A sliding stop post, 45 mm in diameter, stands on a shoe 64 mm wide and 140 mm long in an open track in a robot's iron deck, and this part keeps the shoe down while the post travels 72 mm to each side of the middle. The shoe's top lies 0.3 mm under the deck's face, and the machined land round the track is 114 × 332 mm. When the post is struck at the end of its travel the shoe tips, and its rear end lifts with up to about 55 kN. It is used outdoors; 40 are needed a year.

Holding down a shoe while a post passes through calls for a flat plate with a slot. I laser-cut it from 20 mm C45, 112 × 330 mm, which just fits the land. It needs no machining, only paint.

The slot is 47 mm wide, so the post has 1 mm on each side and the plate overlaps the shoe by 8.5 mm along both edges. It is 209 mm long. At full travel the post still has 10 mm to its end, so the shoe stops on the track and the plate takes no sideways blow.

Six M12 screws hold it, in pairs at the middle and 140 mm to each side. The middle pair matters most. With the post at 72 mm, the shoe's rear end lies at 72 − 70 = 2 mm from the centre, right between those two screws, and that is where it lifts.

CAD program (build123d, mm):

```python
"""Stop keeper."""

import math
from collections import namedtuple
from build123d import *

def grid_of(xs, ys):
    return [(x, y) for x in xs for y in ys]


def block_of(x0, x1, y0, y1, r=0):
    """The corners (x, y, radius) of a rectangle."""
    return [(x0, y0, r), (x1, y0, r), (x1, y1, r), (x0, y1, r)]


def square_of(w, h, r=0):
    return block_of(-w / 2, w / 2, -h / 2, h / 2, r)


PITCH = {3: 0.5, 4: 0.7, 5: 0.8, 6: 1, 8: 1.25, 10: 1.5, 12: 1.75, 16: 2, 20: 2.5, 24: 3}
CLEAR = {3: 3.4, 4: 4.5, 5: 5.5, 6: 6.6, 8: 9, 10: 11, 12: 13.5, 16: 17.5, 24: 26}
STOP_FLOAT = 72
STOP_POST = 45
KEEPER_BOLTS = grid_of((-43, 43), (-140, 0, 140))


def outline(corners, inset=0.0):
    """A face through corners (x, y) or (x, y, radius), its edge moved inward by inset."""
    points = [Vector(c[0], c[1]) for c in corners]
    hand = math.copysign(1, sum(p.cross(q).Z for p, q in zip(points, points[1:] + points[:1])))
    bends = []
    for k, corner in enumerate(corners):
        a, b = (points[k] - points[k - 1]).normalized(), (points[(k + 1) % len(points)] - points[k]).normalized()
        turn = hand * math.atan2(a.cross(b).Z, a.dot(b))
        tip = points[k] + Vector(0, 0, hand).cross(a + b) * (inset / (1 + a.dot(b)))
        r = max(corner[2] - inset * math.copysign(1, turn), 1) if len(corner) > 2 and corner[2] else 0
        leg = r * math.tan(abs(turn) / 2)
        bends.append((tip - a * leg, tip + (b - a).normalized() * (r / math.cos(turn / 2) - r) if r else None, tip + b * leg))
    edges = []
    for (start, middle, end), following in zip(bends, bends[1:] + bends[:1]):
        if middle is not None:
            edges.append(Edge.make_three_point_arc(start, middle, end))
        if (following[0] - end).length > 1e-6:
            edges.append(Edge.make_line(end, following[0]))
    face = Face(Wire(edges))
    return face if face.normal_at().Z > 0 else -face


def level(corners, z, inset=0.0):
    return outline(corners, inset).moved(Pos(0, 0, z))


def spun(profile, place=Location()):
    """A solid of revolution about z through corners (r, z) or (r, z, radius)."""
    return Solid.revolve(outline(profile).moved(Rot(90, 0, 0)), 360, Axis.Z).moved(place)


def rod(d, low, high, place=Location()):
    return Solid.make_cylinder(d / 2, high - low, Plane.XY.offset(low)).moved(place)


def prism(corners, low, high, place=Location()):
    return Solid.extrude(level(corners, low), (0, 0, high - low)).moved(place)


def outward(side):
    return Vector(*[float(side[0] + "1") * (axis == side[1]) for axis in "XYZ"])


def mouths(cut):
    axis = "XYZ".index(cut.side[1])
    return [Vector(*p[:axis], cut.at, *p[axis:]) for p in cut.points]


def frames(cut):
    """The feature's places, with z toward the tool."""
    return [Plane(p, (0, 1, 0) if cut.side[1] == "X" else (1, 0, 0), outward(cut.side)).location for p in mouths(cut)]


def pilot_hole(cut):
    """Diameter and depth of the drilled hole under a tap or a reamer."""
    if cut.kind == "ream":
        return cut.size - (0.2 if cut.size <= 13 else 0.5), cut.depth + 2
    return round(cut.size - PITCH[cut.size] + 0.001, 1), cut.depth + 3 * PITCH[cut.size] * (cut.kind == "tap")


def cutters(cut):
    """The room that a feature takes out of its piece."""
    if cut.kind == "edge":
        c, deep = cut.depth, 1.5 * cut.depth
        if isinstance(cut.size, list):
            form = Solid.extrude(level(cut.size, 0, -c), (0, 0, -deep)) - Solid.make_loft([level(cut.size, z, c + z).outer_wire() for z in (0, -deep)], ruled=True)
        else:
            form = spun([(cut.size / 2 - c, 0), (cut.size / 2 - c + deep, 0), (cut.size / 2 - c + deep, -deep)])
    elif isinstance(cut.size, tuple):
        form = prism(square_of(*cut.size), -cut.depth, 0.5 * (cut.kind == "face"))
    else:
        r, c, deep = cut.size / 2, cut.lead, cut.depth
        mouth = [(r + c, 0), (r, -c)] if c else [(r, 0.5 * (cut.kind == "face"))]
        if cut.kind == "spigot":
            form = spun([(cut.core / 2 - c, 0), (r, 0), (r, -deep), (cut.core / 2, -deep), (cut.core / 2, -c)])
        elif cut.kind in ("tap", "ream"):
            d, below = pilot_hole(cut)
            form = spun([(0, 0), *mouth, (r, -deep), (d / 2, -deep), (d / 2, -below), (0, -below)])
        else:
            form = spun([(0, mouth[0][1]), *mouth, (r, -deep), (0, -deep - 0.6 * r * (cut.kind == "point drill"))])
    return [form.moved(place) for place in frames(cut)]


def machine(cuts):
    """Takes the features out of the piece that is being built."""
    if cuts:
        add([room for cut in cuts for room in cutters(cut)], mode=Mode.SUBTRACT)


def pierce(points, d, low, high):
    """Through holes along z in the piece that is being built."""
    add([rod(d, low, high, Pos(*p)) for p in points], mode=Mode.SUBTRACT)


Plate = namedtuple("Plate", "corners thickness holes windows edge", defaults=((), (), 0))


def rims(flat):
    """The edges of a flat piece's outline and windows, on both faces."""
    faces = flat.faces().sort_by(Axis.Z)
    return [edge for face in (faces[0], faces[-1]) for wire in face.wires() if len(wire.edges()) > 1 for edge in wire.edges()]


STOP_KEEPER = Plate(square_of(112, 330, 16), 20, [(KEEPER_BOLTS, CLEAR[12])], [square_of(STOP_POST + 2, STOP_POST + 2 * STOP_FLOAT + 20, STOP_POST / 2)])
plate = STOP_KEEPER
cuts = ()

with BuildPart() as piece:
    extrude(outline(plate.corners), plate.thickness)
    for window in plate.windows:
        extrude(outline(window), plate.thickness, mode=Mode.SUBTRACT)
    if plate.edge:
        chamfer(rims(piece), plate.edge)
    for points, d in plate.holes:
        pierce(points, d, 0, plate.thickness)
    machine(cuts)

result = piece.part
```
